- Lets warm air rise out of a robot's electronics bay through a window in its flat top panel, and keeps dropped M5 screws out.
- Datum: the centre of the window, which is 82 mm across and 130 mm along. The part lies against the underside of the top panel.
- Room under the panel: 48 mm from the centre on one side across, 49 mm on the other, and 74 mm each way along.
- At least 20 cm² of open area.
- The top panel is 696 mm long and too big for the shop's tumbler, which takes pieces to 300 mm. That is why the vents are a part of their own.
- Indoors, card dust. No load but a hand.
- 800 a year.

A flat piece of 1.52 mm 5052 sheet does this, laser-cut in one go. With 220 holes, deburring by hand would cost more than cutting, so it matters that the piece fits the tumbler. At 94 × 142 mm it does.

That size is the window plus 6 mm all round for glue, and it stays inside the room on every side. The outer corners are rounded 10 mm.

The holes are 4 mm, so an M5 screw cannot drop through. They stand in 20 rows of 11, at 7 mm across and 6 mm from row to row, with every other row shifted by half a pitch. About 3 mm of metal stays between neighbours. Open area is 220 × 12.6 mm², about 28 cm². The whole field lies inside the window, so no hole is lost behind its edge or filled with glue.

CAD program (build123d, mm):

```python
"""Vent panel."""

from build123d import *

THIN = 1.52
VENT_D = 4
VENT_PITCH = (7, 6)
VENT_COUNT = (11, 20)
VENT_FIELD = (82, 130)
VENT_RIM = 6


def windows(plane, centres, width, height, radius):
    with BuildSketch(plane) as sketch:
        with Locations(*centres):
            if radius == min(width, height) / 2:
                SlotOverall(max(width, height), min(width, height), rotation=90 * (height > width))
            else:
                RectangleRounded(width, height, radius)
    return sketch.sketch


(columns, rows), (across, along) = VENT_COUNT, VENT_PITCH
vents = [((i - columns / 2 + 0.25 + j % 2 / 2) * across, (j - (rows - 1) / 2) * along, 0) for i in range(columns) for j in range(rows)]
with BuildPart() as part:
    extrude(windows(Plane.XY, [(0, 0)], *[size + 2 * VENT_RIM for size in VENT_FIELD], 10), amount=THIN)
    add([Solid.make_cylinder(VENT_D / 2, THIN, Plane(vent)) for vent in vents], mode=Mode.SUBTRACT, clean=False)

result = part.part
```
